Two upright posts at the rear of a robot's equipment frame need a tie between them on each side, to keep the frame square when about 100 N pushes it fore or aft. The posts are 20 mm wide, and their facing sides are 120 mm apart. An M5 × 35 screw with a 1.2 mm washer comes through each post on the tie's axis, and a corner bracket stands on the tie's upper face at each end, held by an M4 slot nut 12 mm from the post. Indoor dust is the only exposure, and 20 ties a year are enough.

The brackets' slot nuts settle the section: a 20 mm slotted profile takes them without a drilled hole, and it is as wide as the posts. It comes as stock 6063-T6 extrusion, so the only work is a saw cut and two threads.

The rail is cut to 120 mm with square ends, because these faces line up the posts when the screws are drawn tight. Its Ø4.2 core is tapped M5 to 17 mm at both ends. After washer and post, 13.8 mm of the M5 × 35 screw is left for the thread, so it cannot bottom.

One screw on the axis would let the rail twist and the frame rack. The brackets in the upper slot stop both, and the slot lets them slide up to the post before they are tightened.

The model, in build123d:

```python
"""Bay rail."""

from functools import cache
from build123d import *

CLEAR = {3: 3.4, 4: 4.5, 5: 5.5, 6: 6.6, 8: 9}  # ISO 273
PROFILE, PROFILE_CORE, PROFILE_THREAD = 20, 4.2, 17
SLOT = [(3, 10), (3, 8.2), (5.5, 8.2), (5.5, 6.5), (3, 4)]
REAR_POST_X = -343
MID_POST_X = -203
HANGING = (Align.CENTER, Align.CENTER, Align.MAX)
CENTRE = [(0, 0)]


def top(z):
    return Plane.XY.offset(z)


def under(z):
    """A face that looks down; y runs the other way on it."""
    return Plane((0, 0, z), (1, 0, 0), (0, 0, -1))


def drill(face, points, d, depth):
    with Locations(face), Locations(*points):
        Cylinder(d / 2, depth, align=HANGING, mode=Mode.SUBTRACT)


def slotted(cells):
    """The section of a slot-6 profile, one or two cells square."""
    side = cells * PROFILE
    with BuildSketch() as slot:
        Polygon(*SLOT, *((-x, y) for x, y in SLOT[::-1]), align=None)
    with BuildSketch() as sketch:
        RectangleRounded(side, side, 1.5)
        with PolarLocations(0, 4), Locations((0, (side - PROFILE) / 2)), GridLocations(PROFILE, 0, cells, 1):
            add(slot.sketch, mode=Mode.SUBTRACT)
        with GridLocations(PROFILE, PROFILE, cells, cells):
            Circle(PROFILE_CORE / 2, mode=Mode.SUBTRACT)
        if cells > 1:
            RectangleRounded(26, 11, 3, mode=Mode.SUBTRACT)
            RectangleRounded(11, 26, 3, mode=Mode.SUBTRACT)
    return sketch.sketch


def profile(length, tapped=True, across_x=(), across_y=()):
    with BuildPart() as bar:
        extrude(slotted(1), length)
        if tapped:
            drill(top(length), CENTRE, 5, PROFILE_THREAD)
            drill(under(0), CENTRE, 5, PROFILE_THREAD)
        for face, heights in ((Plane.YZ, across_x), (Plane.XZ, across_y)):
            if heights:
                drill(face.offset(PROFILE / 2), [(0, z) for z in heights], CLEAR[5], PROFILE)
    return bar.part


@cache
def make_bay_rail():
    return profile(MID_POST_X - REAR_POST_X - PROFILE)


result = make_bay_rail()
```
